Two bearing pairs in a vacuum pump, one in the housing and one in the orbiting scroll, must be held in their seats. The same piece serves both.

- Each pair is 62 mm outside and stands 0.15 mm proud of a flat hub face, 80 mm across.
- Four M4 holes are tapped in that face, 90° apart on a radius of 35.5 mm.
- Only the outer ring may be touched. A shaft shoulder of up to 42 mm turns in the middle.
- Thrust on the outer ring: 1,130 N, outward.
- A rotating weight passes 8.3 mm from the bearing's face. Screw heads, 4 mm high, must fit in that space too.
- A flange with an 83.5 mm bore is later passed over the piece.
- It works in air, near grease, at up to 80 °C.
- 8,000 a year, two for each pump.

A flat ring does this job, and at 8,000 a year it is pierced and blanked from strip, then zinc-plated against rust.

The bore is 54 mm. It covers the bearing's outer ring by 4 mm all round and stays 6 mm clear of the shaft shoulder. The outside is 82 mm, so the later flange passes with 0.75 mm to spare on each side.

Because the bearings stand proud, the screws dish the ring slightly and it presses on the bearing, not on the hub. If its rim is drawn right down, it tilts by 0.15 mm over 9 mm. At the bore that gives 0.15 / 9 × 1.5 / 27 × 206,000 = 190 N/mm². S355 yields at 355 N/mm², so the ring stays springy.

Thickness is 3 mm. With 4 mm screw heads on top, 1.3 mm remains to the rotating weight. The thrust puts about 1,130 / 4 = 280 N on each screw.

The part in FreeCAD (millimetres):

```python
"""Retainer."""

from math import cos, radians, sin

import FreeCAD as App
import Part
from FreeCAD import Vector

MAIN = (35, 62, 14)
SHOULDER_D = MAIN[1] - 8  # the bore of what bears on an outer ring
RETAINER_D = 82
RETAINER_R = 35.5
RETAINER_T = 3
RETAINER_ANGLES = range(45, 360, 90)


def polar(r, angle):
    return r * cos(radians(angle)), r * sin(radians(angle))


def rod(d, z0, z1, at=(0, 0)):
    return Part.makeCylinder(d / 2, abs(z1 - z0), Vector(*at, min(z0, z1)))


def ring(d, bore, h):
    return rod(d, 0, h).cut(rod(bore, 0, h))


retainer = ring(RETAINER_D, SHOULDER_D, RETAINER_T)
result = retainer.cut([rod(4.5, 0, RETAINER_T, polar(RETAINER_R, a)) for a in RETAINER_ANGLES])
Part.show(result)
```
